We need a cover for the electronics of a small racing quadcopter. It must stay on in a tumble, yet come off for repairs with small tools. Measure in mm from the floor under the rotors' middle: x left, y aft, z up.

The deck runs from z 14 to 17. It has slots at x ±(9.4 to 11.3), y -35.4, 4.2 long, and at x ±(10.2 to 12.3), y -6.9, 3 long. The camera's 10 barrel looks out forwards at z 23.3, on a saddle 10.4 wide. Its base and board, 12 square, stand behind at y -48 to -45.4 and reach z 29.3. A 19 x 33 board is centred at y -21, top at z 21.8; its plugs and wires reach z 30. Motor leads come in from the sides at y -26, z 23, and from behind y -4. The antenna cable rises at y -1 and leaves aft at z 31.

Above, the front propellers sweep at z 35, 32.6 round x ±35.4, y -35.4. Yearly need: 20,000.

The room is set from both sides: wires reach z 30 and blades sweep at z 35. A roof topping out at z 33.3 with a 1 mm wall clears both, with 1.7 mm or more under the blades. The tight spot is over the camera's base, where the roof slopes down to the nose. A roof at z 30.6 at y -47 would leave less than 0.1 mm there, which the spread of moulded parts can use up. So it stands at z 30.9, which leaves 0.4 mm; the blades leave ample room for that.

ABS, injection moulded, gives a light shell that flexes enough to snap. The sides lean 3.5° so that it leaves the mould. Four tabs go through the deck, with barbs that reach 0.55 mm in under the slots' edges. The front barbs point outward. The rear ones point inward, so that pinching the skirts in the hand hooks them deeper; these two need a slide in the mould.

A window in each side lets the front motor leads in, and the rear edge stops short of the rear leads. An arch of 5.3 mm radius leaves 0.3 mm round the camera barrel and runs down past the saddle. A notch in the roof's rear edge lets the antenna cable out.

The model, in CadQuery:

```python
"""Canopy."""

import math
import cadquery as cq

DIAGONAL = 100
AXIS = DIAGONAL / 2 / math.sqrt(2)
BELLY, PLATE, DRAFT = 14, 3, 1
DECK = BELLY + PLATE
SADDLE_Y = (-53.8, -51.6)
WALL, SIDE_DRAFT, SHOULDER_R, CROWN = 1, 3.5, 1.8, 0.3
CANOPY_HALF, CANOPY_CORNER = 11.3, 3.2
CANOPY_TAPER = ((-24, CANOPY_HALF), (-52.4, 8.9))  # y, half width
ROOF_Y, ROOF_STEP, ROOF_Z = -56, 9, (28, 30.9, 31.9, 32.7, 33.1, 33.3, 33.3, 33.3, 33.3, 33.3)  # the second height clears the camera's base
SIDE_WINDOW = [(-29.2, DECK), (-27.3, 24.4), (-14.9, 27.1), (-8.3, DECK)]  # y, z
REAR_EDGE = [(-5.5, DECK), (-4.6, 18.6), (-4.2, 30.4), (3.7, 32)]  # y, z
REAR_NOTCH = [(4.8, 1.1), (6.1, 3.6), (8.8, 3.6), (11.2, -2)]  # x, y
ARCH_R, WINDOW_R, EAR_R = 5.3, 0.6, 1
TABS = [(-AXIS, 4, 1), (-6.9, 2.8, -1)]
BARB, BARB_HEIGHT, BARB_PLAY, TAB_PLAY, TAB_TIP = 0.55, 2.3, 0.2, 0.1, 0.5
LEDGE = BELLY - BARB_PLAY
LENS_Z = 23.3


def slope(degrees):
    return math.tan(math.radians(degrees))


def both_sides(half):
    """The whole of an outline that is symmetric about x = 0."""
    return [*half, *[(-x, y) for x, y in reversed(half)]]


def arch():
    """The canopy's opening for the camera, seen from the front."""
    foot = ARCH_R + (LENS_Z - BELLY) * slope(DRAFT)
    return (
        cq.Workplane("XZ", origin=(0, SADDLE_Y[1] + 3, 0))
        .moveTo(ARCH_R, LENS_Z)
        .threePointArc((0, LENS_Z + ARCH_R), (-ARCH_R, LENS_Z))
        .lineTo(-foot, BELLY)
        .lineTo(foot, BELLY)
        .close()
    )


def canopy_side(y, z):
    """x of the canopy's outer face."""
    (y0, x0), (y1, x1) = CANOPY_TAPER
    return x0 - (x0 - x1) * (min(y - y0, 0) / (y1 - y0)) ** 2 + (DECK - z) * slope(SIDE_DRAFT)


def tab_slot(y, width, way):
    """x of the edge that a tab's barb catches under."""
    if way > 0:
        return canopy_side(y + width / 2, BELLY) + TAB_PLAY
    return canopy_side(y, DECK) - WALL - TAB_PLAY / 2


def canopy_body(inset):
    """The canopy's outer form, or with inset the room inside it; both run on past its rear edge."""
    (y0, x0), (y1, x1) = CANOPY_TAPER
    low, back = LEDGE - BARB_HEIGHT, ROOF_Y + ROOF_STEP * (len(ROOF_Z) - 1)
    grow = (DECK - low) * slope(SIDE_DRAFT) - inset
    wide, narrow, front = x0 + grow, x1 + grow, y1 - grow

    # The sides curve in towards the front, tangent to the straight part at y0
    radius = ((wide - narrow) ** 2 + (y0 - front) ** 2) / (2 * (wide - narrow))
    bend = math.asin((y0 - front) / radius) / 2
    mid_x, mid_y = wide - radius * (1 - math.cos(bend)), y0 - radius * math.sin(bend)
    outline = (
        cq.Workplane("XY")
        .moveTo(wide, back + 5)
        .lineTo(-wide, back + 5)
        .lineTo(-wide, y0)
        .threePointArc((-mid_x, mid_y), (-narrow, front))
        .lineTo(narrow, front)
        .threePointArc((mid_x, mid_y), (wide, y0))
        .close()
    )
    plan = cq.Sketch().face(outline.val()).vertices("<Y").fillet(CANOPY_CORNER + grow)
    body = (
        cq.Workplane("XY", origin=(0, 0, low))
        .placeSketch(plan)
        .extrude(max(ROOF_Z) + 1 - low, taper=SIDE_DRAFT)
    )

    # Crowned roof
    sections = []
    for k, z in enumerate(ROOF_Z):
        wide, eaves = CANOPY_HALF + 3, z - inset - 2 * CROWN
        sections.append(
            cq.Workplane("XZ", origin=(0, ROOF_Y + k * ROOF_STEP, 0))
            .moveTo(-wide, eaves)
            .threePointArc((0, z - inset), (wide, eaves))
            .lineTo(wide, low - 1)
            .lineTo(-wide, low - 1)
            .close()
            .val()
        )
    body = body.intersect(cq.Workplane(obj=cq.Solid.makeLoft(sections)))
    return (
        body.faces(">Z")
        .edges()
        .filter(lambda e: e.Center().y < back - 1)
        .fillet(SHOULDER_R - inset)
    )


canopy = canopy_body(0).cut(canopy_body(WALL))

# Side view: windows, pointed skirts, rear edge, and the tabs that go through the deck
(front_y, front_w, _), (rear_y, rear_w, _) = TABS
low, high = LEDGE - BARB_HEIGHT, max(ROOF_Z) + 1
side_points = [
    (ROOF_Y, DECK),
    (front_y - front_w / 2, DECK),
    (front_y - front_w / 2 + 0.1, low),
    (front_y + front_w / 2 - 0.1, low),
    (front_y + front_w / 2, DECK),
    *SIDE_WINDOW,
    (rear_y - rear_w / 2 + 0.1, low),
    (rear_y + rear_w / 2 - 0.1, low),
    *REAR_EDGE,
    (REAR_EDGE[-1][0], high),
    (ROOF_Y, high),
]
side = (
    cq.Sketch()
    .polygon([*side_points, side_points[0]])
    .vertices(cq.selectors.BoxSelector((ROOF_Y - 1, DECK + 1, -1), (10, REAR_EDGE[-1][1] - 1, 1)))
    .fillet(WINDOW_R)
)
canopy = canopy.intersect(
    cq.Workplane("YZ").placeSketch(side).extrude(2 * CANOPY_HALF, both=True)
)

# Notch between the two ears
notch_points = both_sides([*REAR_NOTCH, (REAR_NOTCH[-1][0], 10)])
notch = (
    cq.Sketch()
    .polygon([*notch_points, notch_points[0]])
    .vertices(cq.selectors.BoxSelector((-20, 0, -1), (20, 9, 1)))
    .fillet(EAR_R)
)
canopy = canopy.cut(
    cq.Workplane("XY", origin=(0, 0, REAR_EDGE[-2][1] - 0.5)).placeSketch(notch).extrude(5)
)

# Arch round the camera
canopy = canopy.cut(arch().extrude(8))

# Barbs that catch under the deck; each ramp runs on to a narrow tip, which finds its slot
for y, width, way in TABS:
    crest, core = tab_slot(y, width, way) + way * BARB, canopy_side(y, LEDGE) - WALL / 2
    tip = canopy_side(y, low) - (WALL - TAB_TIP if way > 0 else TAB_TIP)
    barb = (
        cq.Workplane("XZ", origin=(0, y, 0))
        .polyline([(core, low), (crest, low), (crest, LEDGE), (core, LEDGE)])
        .close()
        .extrude(width / 2 - 0.2, both=True)
    )
    canopy = canopy.union(barb).union(barb.mirror("YZ"))
    ramp = (
        cq.Workplane("XZ", origin=(0, y, 0))
        .polyline([(tip, low), (crest + way * TAB_PLAY, low), (crest + way * TAB_PLAY, LEDGE - 0.2)])
        .close()
        .extrude(width, both=True)
    )
    canopy = canopy.cut(ramp).cut(ramp.mirror("YZ"))

result = canopy
```
